A line conductor has to be fixed, without a lug, to the top of a transformer bushing at 250 A. This body sits on the bushing's stem and works with an eyebolt that lies across it.

**Stem**, from the body's foot: M12 x 1.75, full thread up to 16.75 mm, then a plain 9.5 mm end that stops at 25 mm. The body must come tight on that end. Fitters carry an 18 mm spanner.

**Eyebolt:** M8 shank 28 mm long; head 16.7 mm in diameter and 21 mm long. The head has an 11.5 mm cross hole, centred 9.5 mm from the shoulder and countersunk to 15 mm. It must slide out 13.5 mm and turn freely. Its nut, on a 16 mm washer, pulls 6.25 kN.

**Conductor:** bare copper strand, 10 to 70 mm² (up to about 10.5 mm), upright or level. Thin strand must not be sheared. Outdoors; 20,000 a year.

The eyebolt pulls the strand against this body, so it needs a guided bore with jaws at its mouth. Brass is forged along the eyebolt's axis, which forms jaws, vees and ramps without cutting. Bores and threads are machined, then all is tinned.

The 18 mm hexagon leaves 167 mm² round the thread, or 1.5 A/mm²; the 17 mm post above it leaves 114 mm², or 2.2 A/mm². The M12 is tapped 22 mm deep in a 25 mm hole with a flat floor, so the stem's end stops the body and preloads the thread.

A 17 mm bore guides the 16.7 mm head. Behind it a 4 mm wall with an 8.5 mm hole carries the nut's pull. Two jaws, 15.5 mm apart and 7 mm thick, have 120° vees that centre upright strand of any size. From each vee a 45° ramp leads to the bore, facing the eye's countersink, so thin upright strand is wedged between slopes. Level strand bears on the barrel's plain mouth. The barrel's wall, 2.1 to 2.5 mm thick beside the bore where the jaws join it, ties them against that wedging; a saddle 19 mm wide broadens their roots.

CAD program (build123d, mm):

```python
"""Clamp body."""

from math import radians, tan
from build123d import *

PITCH = {6: 1, 8: 1.25, 10: 1.5, 12: 1.75}
FORGE_DRAFT = 5
STEM_D = 12
STEM_TOP_Z = 451
LEAD_D = 11.5
CLAMP_Z, HEX_AF, HEX_H, POST_D, EYE_Z = 426, 18, 19, 17, 37
CLAMP_TAP_DEPTH, CLAMP_DRILL_DEPTH = 22, STEM_TOP_Z - CLAMP_Z  # the flat floor bears on the stem's end
BARREL_D, BARREL_END_D, BARREL_MOUTH_X, BARREL_END_X = 22, 19, -5, 12
JAW_L, JAW_W, JAW_H, JAW_GAP, VEE_X, VEE_ANGLE = 13.5, 21, 7, 15.5, -8.5, 120
SADDLE_W, WEB_W, JAW_DRAFT, JAW_R = 19, 13, 3, 3
EYE_BORE, EYE_FLOOR_X, SHANK_HOLE = 17, 8, 8.5  # the jaws guide the open eye
CABLE_HOLE = LEAD_D
RAMP_X = -6
RAMP_ANGLE = 45


def slope(angle):
    return tan(radians(angle))


def rounded(corners):
    """A polygon of corners (x, y) or (x, y, radius)."""
    with BuildSketch() as outline:
        with BuildLine():
            Polyline([c[:2] for c in corners], close=True)
        make_face()
        for x, y, radius in (c for c in corners if len(c) == 3):
            fillet(outline.vertices().sort_by_distance((x, y))[0], radius)
    return outline.sketch


def drill_point(d):
    """The length of a 140 degree drill point."""
    return d / 2 * slope(20)


def drilled(d, depth, thread=0, thread_depth=0, flat=False):
    """The room of a blind hole along +z, with its thread and its drill point or flat floor."""
    mouth = [(thread / 2, 0), (thread / 2, thread_depth), (d / 2, thread_depth)] if thread else [(d / 2, 0)]
    with BuildPart() as hole:
        with BuildSketch(Plane.XZ):
            add(rounded([(0, 0), *mouth, (d / 2, depth), (0, depth if flat else depth + drill_point(d))]))
        revolve()
    return hole.part


def clamp_forging():
    jaw_top, ledge = EYE_Z + JAW_GAP / 2 + JAW_H, EYE_Z - JAW_GAP / 2 - 1
    with BuildPart() as body:
        # Hexagon and post
        with BuildSketch():
            RegularPolygon(HEX_AF / 2, 6, major_radius=False, rotation=30)
        extrude(amount=EYE_Z)
        with BuildSketch(Plane.XZ):
            add(rounded([(0, 0), (HEX_AF, 0), (HEX_AF, HEX_H - 4), (POST_D / 2, HEX_H), (POST_D / 2, EYE_Z - 4), (0, EYE_Z - 4)]))
        revolve(mode=Mode.INTERSECT)
        with BuildSketch(Plane.XZ):
            add(rounded([(BARREL_MOUTH_X, ledge), (BARREL_MOUTH_X, EYE_Z), (-JAW_L, EYE_Z), (-JAW_L, ledge - 1)]))
        extrude(amount=POST_D, both=True, mode=Mode.SUBTRACT)
        # Saddle and two jaws, with a vee for the conductor
        with BuildSketch(Plane.YZ), Locations((0, EYE_Z)):
            RectangleRounded(SADDLE_W, JAW_GAP + JAW_H, 2)
        extrude(amount=BARREL_MOUTH_X, taper=JAW_DRAFT)
        with BuildSketch(Plane.YZ), Locations((0, EYE_Z)), GridLocations(0, JAW_GAP + JAW_H, 1, 2):
            RectangleRounded(JAW_W, JAW_H, JAW_R)
        extrude(amount=-JAW_L, taper=JAW_DRAFT)
        with BuildSketch():
            half = JAW_L * slope(VEE_ANGLE / 2)
            add(rounded([(VEE_X, 0, 2), (VEE_X - JAW_L, half), (VEE_X - JAW_L, -half)]))
        extrude(amount=jaw_top, mode=Mode.SUBTRACT)
        for side in (1, -1):
            with BuildSketch(Plane((RAMP_X, 0, EYE_Z), x_dir=(0, 1, 0), z_dir=(-slope(RAMP_ANGLE), 0, side))):
                Circle(CABLE_HOLE / 2)
            extrude(amount=JAW_GAP, mode=Mode.SUBTRACT)
        # Barrel, and the web that backs the upper jaw
        with BuildSketch(Plane.XY.offset(EYE_Z)):
            add(rounded([(BARREL_MOUTH_X, 0), (BARREL_END_X, 0), (BARREL_END_X, BARREL_END_D / 2, 1.5), (0, BARREL_D / 2),
                         (BARREL_MOUTH_X, BARREL_D / 2 + BARREL_MOUTH_X * slope(FORGE_DRAFT))]))
        revolve(axis=Axis((0, 0, EYE_Z), (1, 0, 0)))
        for x, top, width in ((0, jaw_top - 1, WEB_W), (BARREL_END_X - 2, EYE_Z + BARREL_END_D / 2 - 0.5, WEB_W / 2)):
            with BuildSketch(Plane.YZ.offset(x)), Locations((0, (top + EYE_Z) / 2)):
                SlotOverall(top - EYE_Z, width, rotation=90)
        loft()
    return body.part


with BuildPart() as body:
    add(clamp_forging())
    with Locations(Plane((-JAW_L, 0, EYE_Z), z_dir=(-1, 0, 0))):
        CounterBoreHole(SHANK_HOLE / 2, EYE_BORE / 2, JAW_L + EYE_FLOOR_X)
    add(drilled(STEM_D - PITCH[STEM_D], CLAMP_DRILL_DEPTH, STEM_D, CLAMP_TAP_DEPTH, flat=True), mode=Mode.SUBTRACT)

result = body.part
```
